On the flat side of a servo motor's housing, a power connector has to be raised so that its tail, 28.6 mm across and with solder cups reaching 12 mm behind the flange, clears the wall, and so that four 1.9 mm leads can be stowed with enough slack to solder the connector 25 mm away from its seat. The piece between them meets M3 threads on a 29.4 mm square in the housing, cut right through its wall, and the same hole pattern in the connector's 38.1 mm square flange; under it, measured from the square's centre, lie a 14 mm cable bush 7.5 mm to the rear and an earth lug 9.5 mm to one side and 1.5 mm to the rear. Both joints keep out water jets, the piece must be earthed to the housing, it may stand up to 35 mm high, and 20,000 are made a year.

This is a hollow block open at both ends, which a simple die forms in A380. Only the feet and top are milled, and four 3.4 mm holes drilled.

It is 40 mm square and 24.5 mm high above the gasket. With the solder cups 12 mm deep, about half the height stays free for the bowed leads. The pocket is 32 mm wide at the base, with walls of about 4 mm, and clears bush, lug and connector tail. Rounded bosses in its corners surround the screws, which run from the connector's flange through the pedestal into the housing, so one set clamps everything.

Four corner feet stand 1.25 mm below the body. They stay unpainted and touch bare metal, which earths the pedestal. They also stop the squeeze of a 1.5 mm gasket at 1.25 mm, whatever the screws' torque. The housing's threaded holes lie outside this gasket and lead into the motor, so the screws go in with a locking compound that seals their threads. Draft is 1° outside and 1.5° in the pocket.

CAD program (FreeCAD, mm):

```python
"""Pedestal."""

import math

import FreeCAD as App
import Part
from FreeCAD import Vector

DRAFT = 1
CORE_DRAFT = 2
STOCK = 0.5
FRAME = 100
SHELL_HOLES = 29.4
GASKET_GAP = 1.25
PEDESTAL = (40, 24.5, 5)  # across, height, corner radius
POCKET = 32
POCKET_BOSS_R = 4.2
M3_HOLE = 3.4
FOOT_EDGE = 12.2  # from the pedestal's middle


def polar(radius, angle):
    return radius * math.cos(math.radians(angle)), radius * math.sin(math.radians(angle))


def turned(point, angle):
    return polar(math.hypot(*point), math.degrees(math.atan2(point[1], point[0])) + angle)


SHELL_SCREWS = [(x * SHELL_HOLES / 2, y * SHELL_HOLES / 2) for x in (-1, 1) for y in (-1, 1)]


def outline(points, z=0, inset=0):
    """A closed outline, counterclockwise through square corners (x, y, radius), moved inwards by inset."""
    corners = [Vector(x, y, z) for x, y, _ in points]
    arcs = []
    for i, corner in enumerate(corners):
        before = (corner - corners[i - 1]).normalize()
        after = (corners(i + 1) if callable(corners) else corners[(i + 1) % len(corners)]) - corner
        after.normalize()
        centre = corner + (after - before) * points[i][2]
        # an inset shrinks the outer corners' radii and grows the inner ones'
        radius = points[i][2] - inset * before.cross(after).z
        arcs.append((
            centre - after * radius,
            centre + (before - after) * (radius / math.sqrt(2)),
            centre + before * radius,
        ))
    edges = []
    for i, arc in enumerate(arcs):
        edges.append(Part.Arc(*arc).toShape())
        edges.append(Part.LineSegment(arc[2], arcs[(i + 1) % len(arcs)][0]).toShape())
    return Part.Wire(edges)


def tapered(points, depth, angle):
    """The outline's solid from z = 0 to depth, narrowing on the way."""
    inset = abs(depth) * math.tan(math.radians(angle))
    return Part.makeLoft([outline(points), outline(points, depth, inset)], True, True)


def pocket():
    """The room under a receptacle, with a boss in each corner."""
    half, boss = POCKET / 2, SHELL_HOLES / 2 - POCKET_BOSS_R
    quarter = [(half, boss, 1), (boss, boss, POCKET_BOSS_R), (boss, half, 1)]
    return [(*turned(p[:2], 90 * k), p[2]) for k in range(4) for p in quarter]


def pedestal_casting():
    """Its four feet stand on bare metal: they earth it, and limit the squeeze of its gasket."""
    across, height, radius = PEDESTAL
    edge = across / 2
    square = [(-edge, -edge, radius), (edge, -edge, radius), (edge, edge, radius), (-edge, edge, radius)]
    body = tapered(square, height + STOCK, DRAFT)
    foot = tapered(
        [(FOOT_EDGE, FOOT_EDGE, 2.5), (edge, FOOT_EDGE, 0.5), (edge, edge, radius), (FOOT_EDGE, edge, 0.5)],
        -GASKET_GAP - STOCK,
        CORE_DRAFT,
    )
    feet = [foot.rotated(Vector(0, 0, 0), Vector(0, 0, 1), 90 * k) for k in range(4)]
    casting = body.multiFuse(feet).removeSplitter()
    return casting.cut(tapered(pocket(), height + STOCK, 1.5))


height = PEDESTAL[1]
pedestal = pedestal_casting().common(
    Part.makeBox(FRAME, FRAME, height + GASKET_GAP, Vector(-FRAME / 2, -FRAME / 2, -GASKET_GAP))
)
pedestal = pedestal.cut([Part.makeCylinder(M3_HOLE / 2, 2 * height, Vector(x, y, -height)) for x, y in SHELL_SCREWS])

result = pedestal.removeSplitter()
Part.show(result)
```
